A swivel castor has to hang beside the end of a rocking bar on a small delivery robot, and this part joins the two. From the bar's pivot, on its centreline, the castor's axis is 85 mm further out along the bar and 21 mm to one side. The castor's plate is 72 x 80 mm, the long side along the bar, with four M6 screws from below on 56 x 64. The bar is 32 mm wide, ends 26 mm past the pivot and takes M6 screws. At the robot's front it lies under this part, level with the castor's plate; at the rear it lies above, its face 10 mm higher than that plate. A hard stop puts 300 N on the castor wheel, up to 105 mm from the pivot. Left and right hands are both needed, 800 pieces a year in all.

A flat plate with holes right through has no top or bottom, so turning it over gives the other hand, and one part serves all four corners. The 10 mm step at the rear sets its thickness.

It is laser-cut from 6061 plate, then drilled and tapped in a jig and tumbled. The outline follows the bar's 32 mm width, then widens to 74 x 82 mm round the castor, 9 mm outside each screw. Corners have 6 mm radii. Four M6 threads take the castor, and a 30 mm hole lies over its axis.

Four clearance holes for the bar's screws stand 16 mm apart across, in rows 34 mm behind and 18 ahead of the pivot. The outer row is the weak section: about 39 mm wide, less two 6.6 mm holes. There 300 N x 87 mm = 26 N m gives about 61 MPa, well below the alloy's yield of some 270.

CAD program (CadQuery, mm):

```python
"""Castor arm. Lies on the bar at the robot's front and under it at the rear; turned over, it serves the other hand. Origin: in line with the pivot, at half thickness."""

import cadquery as cq

WALL_X = 80
CASTOR_X = 143
CASTOR_Y = 195
CASTOR_PITCH = (56, 64)
PIVOT_Y = 110
PIVOT_POST = (20, 35, 134)
COLLAR_T = 5
BUSH_T = 1
ROCKER_W = 32
HEEL = 26
COLLAR_X = WALL_X + PIVOT_POST[0] + COLLAR_T
ROCKER_X = COLLAR_X + BUSH_T + ROCKER_W / 2
ARM_T = 10
ARM_EDGE = 9
ARM_R = 6
ARM_WINDOW = 30
ARM_PITCH = 16
ARM_SCREW_Y = (-34, 18)
CLEAR = {3: 3.4, 4: 4.5, 5: 5.5, 6: 6.6, 8: 9}


def grid(pitch, at=(0, 0)):
    """The corners of a hole pattern; two places if one pitch is 0."""
    return sorted({(at[0] + a * pitch[0] / 2, at[1] + b * pitch[1] / 2) for a in (-1, 1) for b in (-1, 1)})


def arm_screws(pivot=0, way=1):
    """The screws of a castor arm that points along y from its pivot."""
    return [p for y in ARM_SCREW_Y for p in grid((ARM_PITCH, 0), (0, pivot + way * y))]


castor, half = (CASTOR_X - ROCKER_X, CASTOR_Y - PIVOT_Y), ROCKER_W / 2
outer, tail = castor[0] + CASTOR_PITCH[0] / 2 + ARM_EDGE, ARM_SCREW_Y[0] - ARM_EDGE
near, far = (castor[1] + s * (CASTOR_PITCH[1] / 2 + ARM_EDGE) for s in (-1, 1))
arm = (
    cq.Workplane("XY")
    .polyline([(-half, tail), (half, tail), (half, HEEL / 2), (outer, near), (outer, far), (-half, far)])
    .close()
    .extrude(ARM_T / 2, both=True)
    .edges("|Z")
    .fillet(ARM_R)
    .faces(">Z")
    .workplane(origin=(0, 0, 0))
    .pushPoints([castor])
    .hole(ARM_WINDOW)
    .pushPoints(grid(CASTOR_PITCH, castor))
    .hole(6)
    .pushPoints(arm_screws())
    .hole(CLEAR[6])
)

result = arm
```
